We need one bracket to hold a standard servo on the flat 2 mm top of a robot's hull. The servo's crank raises an arm that carries a litter scoop.

Datum: the hull's top, and the middle of the servo case. The case is 40.4 x 20 mm and lies on its side, with its output axis pointing forward, 11 mm up. The ear holes are on 49.5 x 10 mm. The servo must come out rearwards with its crank on.

The arm passes 16.6 mm ahead of the ears' seat. It swings about a fore-and-aft pin 59.9 mm to one side and 13 mm up, and its flat top is 19 mm up when level. The bracket must also stop its rise between 6° and 8°. On the pin's side, keep within 35 mm of the middle; a deck is 40 mm up.

The arm presses down on the crank's roller with up to 50 N, 19 mm ahead of the seat. The roller is 10 mm across and sits 7 mm off the output axis, on a 20 mm disc. That axis is 10.1 mm from the middle of the case, away from the pin. Sand blows about.

A bridge over the case answers the rearward removal: the ears seat on its back face, and the crank, turned level toward the pin, passes through the opening. That opening is 41.4 mm wide and 21.5 mm high, half a millimetre clear of the case at the sides and top.

For one bracket with a built-in stop, printed nylon saves both folding and a second part. The body is 60 x 15 x 25 mm, with legs 9.3 mm wide.

Threaded inserts take the four ear screws. The roller's 50 N at 19 mm, shared over rows 10 mm apart, pulls each of two inserts with about 47 N. Two more inserts open downwards for screws from inside the hull. They sit 11 mm ahead of the seat, 2 mm clear of the ear inserts.

On top, a lip 4 mm thick reaches 8 mm forward over the arm. Its corner farthest from the pin meets the arm's top at 7.4°.

CAD program (OpenSCAD, mm):

```openscad
// Servo bracket. A bridge over the servo, which goes in and out from behind with its crank on. The ears seat on y = 0, and the feet stand on z = 0.

$fn = 96;
eps = 0.01;

SIDES = [-1, 1];  // right (the scoop's side), left
HULL_TOP = 69;
CRANK_X = -28;
CRANK_Z = 80;
INSERT_D = 4;
INSERT_HOLE_L = 7;
SERVO_L = 40.4;
SERVO_W = 20;
SERVO_AXIS = 10.1;
EAR_HOLES = [49.5, 10];
SERVO_X = CRANK_X + SERVO_L / 2 - SERVO_AXIS;  // the middle of the case
BRACKET_L = 60;
BRACKET_T = 15;
BRACKET_H = 25;
BRACKET_PLAY = 1;
BRACKET_SCREW_AHEAD = 11;
BRACKET_R = 3;
STOP_XS = [-4, 8];  // a lip on the bracket stops the arm's rise at 7.4°
STOP_REACH = 8;
STOP_T = 4;

axis = CRANK_Z - HULL_TOP;

module bridge() {
    opening_l = SERVO_L + BRACKET_PLAY;
    opening_h = axis + (SERVO_W + BRACKET_PLAY) / 2;
    difference() {
        hull() {
            translate([-BRACKET_L / 2, 0])
                square([BRACKET_L, BRACKET_H - BRACKET_R]);
            for (side = SIDES)
                translate([side * (BRACKET_L / 2 - BRACKET_R), BRACKET_H - BRACKET_R])
                    circle(BRACKET_R);
        }
        translate([-opening_l / 2, -eps])
            square([opening_l, opening_h + eps]);
    }
}

module insert_hole() {
    translate([0, 0, -eps])
        cylinder(d = INSERT_D, h = INSERT_HOLE_L + eps);
}

difference() {
    union() {
        rotate([90, 0, 0])
            linear_extrude(BRACKET_T)
                bridge();
        translate([STOP_XS[0] - SERVO_X, -BRACKET_T - STOP_REACH, BRACKET_H])
            cube([STOP_XS[1] - STOP_XS[0], BRACKET_T + STOP_REACH, STOP_T]);  // the arm's upper stop
    }
    for (side = SIDES) {
        for (row = [-1, 1])
            translate([side * EAR_HOLES[0] / 2, 0, axis + row * EAR_HOLES[1] / 2])
                rotate([90, 0, 0])
                    insert_hole();
        translate([side * EAR_HOLES[0] / 2, -BRACKET_SCREW_AHEAD, 0])
            insert_hole();
    }
}
```
